The track of a travelling robot stands on feet along its two side beams. Each foot is a flat plate, 20 mm thick and 240 mm long, that sticks out 105 mm from the beam's vertical outer face. We need the piece that stiffens this plate against the beam, one at each end of the plate.

Take the corner between the plate's top and the beam's face as datum. A levelling screw pushes the plate up 55 mm out from the beam, midway along its length. The worst foot carries 12 kN, shared by its two stiffeners. Two M16 studs with 30 mm washers stand 62 mm either side of the screw and must stay free for a spanner. A sheet cover hangs down the beam to 65 mm above the plate. The hall is indoors, with coolant splashes. All is painted after joining. We need 6,400 a year.

Each stiffener takes 6 kN at 55 mm from the beam, or 330 Nm. A triangular web does this with the least steel, and at 6,400 a year a flat laser-cut blank of S235 is quick to make and welds directly to plate and beam.

The web is 105 mm long, so it supports the plate to its outer edge, and 57 mm high. A 5 mm fillet round its top then ends 3 mm under the cover; on a web 62 mm high it would reach 2 mm past the cover's lower edge. The inner corner is cut off at 45° by 6 mm each way, because a square one would sit on the plate's own weld to the beam. This clears a 5 mm fillet, and the web's own welds close the small gap that is left. The root is thus 51 mm high. At 15 mm thick, it alone sees 330,000/(15×51²/6) = 51 MPa, well below the 235 MPa yield, without counting the foot plate's help. Set flush with the plate's ends, its inner face is 43 mm from the stud's centre, so washer and spanner have room.

The long edge slopes from 8 mm wide at the top to 4 mm high at the toe. These blunt ends give the weld some metal, where a sharp point would melt away. At the toe and along the plate's end, web and plate are flush and leave no corner for a fillet, so a flat bead closes the seam against coolant.

CAD program (CadQuery, mm):

```python
"""Gusset."""

import cadquery as cq

FOOT_W = 105
GUSSET_T, GUSSET_H = 15, 57
GUSSET_BEVEL = 6  # clears the foot plate's own weld to the beam

result = (
    cq.Workplane("YZ")
    .polyline(
        [
            (GUSSET_BEVEL, 0),
            (FOOT_W, 0),
            (FOOT_W, 4),
            (8, GUSSET_H),
            (0, GUSSET_H),
            (0, GUSSET_BEVEL),
        ]
    )
    .close()
    .extrude(GUSSET_T / 2, both=True)
)
```
